- Turns the ball nut of a robot's lift, and passes the load into its bearings. The screw itself doesn't turn.
- Datum: the spindle's top face, z up.
- On top lie a gear, 18 thick with a 50 bore, and the nut's flange, 12 thick. Six M8 × 40 screws hold both, on a 65 circle at 0, 45, 135, 180, 225 and 315°. The nut's 50 mm body reaches down to z = −32.
- The 32 mm screw passes down to z = −98.
- Two taper roller bearings 32012 (bore 60), back to back: cone backs at z = −20 and −81, each with a 0.3 sealing ring.
- Below them go a tab washer MB 12 and a round nut KM 12 (M60 × 2, 11 thick), which set the play.
- Load: 3.3 kN down, 5 kN with friction. 300 a year.

I turn it from hollow 42CrMo4 bar, bought at 30 HRC, so no heat treatment follows to distort it. Both bearing seats and the M60 thread are cut in one chucking, which keeps the two cones in line.

The load comes down through the 84 mm flange onto the upper cone. The flange is 19.7 mm thick. The screws reach 10 mm into it, and their drilled holes end at 16.3 mm, so they stay closed towards the bearing.

The nut's body sits in a 50 mm bore, 34 deep, with 2 mm left under it. That leaves a 5 mm wall inside the upper cone. It carries the bearings' preload but not the lifted load, which has already left through the flange. Below, the bore narrows to 40 mm, which clears the screw by 4 mm all round. A keyway 8 mm wide takes the washer's tongue, and a relief separates thread and seat.

The model, in CadQuery:

```python
"""Lift spindle. Carries the lift gear and the ball nut; z = 0 is its top."""

import math
import cadquery as cq

PITCH = {3: 0.5, 4: 0.7, 5: 0.8, 6: 1, 8: 1.25, 10: 1.5, 12: 1.75}
TAP_DRILL = {3: 2.5, 4: 3.3, 5: 4.2, 6: 5, 8: 6.8, 10: 8.5, 12: 10.2}
LEAD_IN = 0.5


def polar(radius, angle):
    return radius * math.cos(math.radians(angle)), radius * math.sin(math.radians(angle))


TAPER_BORE = 60
TAPER_T = 23
SEAL_T = 0.3
CONE_SEAT = TAPER_BORE + 0.02
UPPER_CUP_Z = 127
GEAR_Z = 170
SPINDLE_FLANGE, SPINDLE_L, SPINDLE_THREAD, SPINDLE_RELIEF = 84, 96, 16, (57, 4)
SPINDLE_BORE, SPINDLE_SEAT, SPINDLE_KEYWAY = 40, 34, (8, 3, 22)  # the keyway's width, depth and length, for the lock washer's tongue
SPINDLE_FLANGE_T = GEAR_Z - UPPER_CUP_Z - TAPER_T - SEAL_T
NUT_D = 50
NUT_SCREWS, NUT_THREAD = [polar(32.5, angle) for angle in (0, 45, 135, 180, 225, 315)], 12.5


thread_top = SPINDLE_THREAD - SPINDLE_L
relief_top = thread_top + SPINDLE_RELIEF[1]
profile = [
    (NUT_D / 2 + LEAD_IN, 0),
    (SPINDLE_FLANGE / 2 - LEAD_IN, 0),
    (SPINDLE_FLANGE / 2, -LEAD_IN),
    (SPINDLE_FLANGE / 2, -SPINDLE_FLANGE_T),
    (CONE_SEAT / 2, -SPINDLE_FLANGE_T),
    (CONE_SEAT / 2, relief_top),
    (SPINDLE_RELIEF[0] / 2, relief_top),  # thread relief
    (SPINDLE_RELIEF[0] / 2, thread_top),
    (TAPER_BORE / 2, thread_top),  # M60 x 2 at the end
    (TAPER_BORE / 2, 1.5 - SPINDLE_L),
    (TAPER_BORE / 2 - 1.5, -SPINDLE_L),
    (SPINDLE_BORE / 2, -SPINDLE_L),
    (SPINDLE_BORE / 2, -SPINDLE_SEAT),
    (NUT_D / 2, -SPINDLE_SEAT),
    (NUT_D / 2, -LEAD_IN),
]
spindle = cq.Workplane("XZ").polyline(profile).close().revolve(360, (0, 0), (0, 1))

wide, deep, long = SPINDLE_KEYWAY
keyway = (
    cq.Workplane("YZ", origin=(TAPER_BORE / 2 - deep, 0, -SPINDLE_L))
    .slot2D(2 * long, wide, 90)
    .extrude(2 * deep)
)
spindle = spindle.cut(keyway)

# Blind threads from z = 0 down, drilled three pitches deeper.
spindle = (
    spindle.faces(">Z")
    .workplane(origin=(0, 0, 0))
    .pushPoints(NUT_SCREWS)
    .cboreHole(TAP_DRILL[8], 8, NUT_THREAD, NUT_THREAD + 3 * PITCH[8])
)

result = spindle
```
